Design the lid for the wiring hatch on top of a robot's turret. It keeps spatter and dust off the plugs and leads below, carries nothing, and comes off for service.

All positions are x forward, y left, in mm from the turret's axis, on a milled level face. The hatch is L-shaped, with corners at (-132, -186), (-20, -186), (-20, -102), (-99, -102), (-99, 40) and (-132, 40). Six M5 threads lie round it at (-141, -195), (-11, -195), (-11, -93), (-141, -70), (-91, 92) and (-141, 20).

A motor stands up through an opening whose edge lies at x = -74 behind it and at y = -76 on its right; stay clear of it. On the right the level face ends at y = -210, and its rear edge runs from x = -153 at y = -50 to x = -148 at the corner. At the rear left it curves at about 160 mm radius. We build 400 turrets a year.

Nothing loads this lid, so it only has to stay flat and survive hot spatter. That rules out plastic, and 3 mm S235 sheet, laser-cut and painted, does it without any forming.

The outline follows the hatch as an L and overlaps it by 17 to 18 mm along its main sides, which gives the screws room outside the opening. The inner corner stops at (-82, -84), 8 mm short of the motor's opening both ways. At the rear left the edge is cut off at a slant with a 40 mm corner, because a square corner would stand out over the curved wall. At the rear right the edge stands up to 1.5 mm out over the casting's rounded rim; the lid still lies on 16 mm of level face there. Six 5.5 mm holes take the M5 screws.

Fitters handle the lid at every service, so its outer edge is broken by 0.4 mm on both sides. That chamfer is milled.

The part in CadQuery (millimetres):

```python
"""Deck plate."""

import cadquery as cq

EDGE_BREAK = 0.4  # on the outer edge, which a hand meets; at the holes it is cut but not drawn
CLEAR = {3: 3.4, 4: 4.5, 5: 5.5, 6: 6.6, 8: 9, 10: 11, 12: 13.5, 16: 18}

DECK_PLATE = [(-150, -204), (-2, -204), (-2, -84), (-82, -84), (-82, 112), (-150, 40)]
DECK_SCREWS = [(-141, -195), (-11, -195), (-11, -93), (-141, -70), (-91, 92), (-141, 20)]
SHEET = 3

plate = cq.Workplane("XY").polyline(DECK_PLATE).close().extrude(SHEET)

# the last corner has a radius of 40, all others 8
plate = plate.edges("|Z").filter(lambda e: abs(e.Center().y - 40) > 1).fillet(8)
plate = plate.edges(cq.selectors.NearestToPointSelector((-150, 40, SHEET / 2))).fillet(40)

plate = plate.faces("|Z").edges().chamfer(EDGE_BREAK)

result = (
    plate.copyWorkplane(cq.Workplane("XY", origin=(0, 0, SHEET)))
    .pushPoints(DECK_SCREWS)
    .hole(CLEAR[5])
)
```
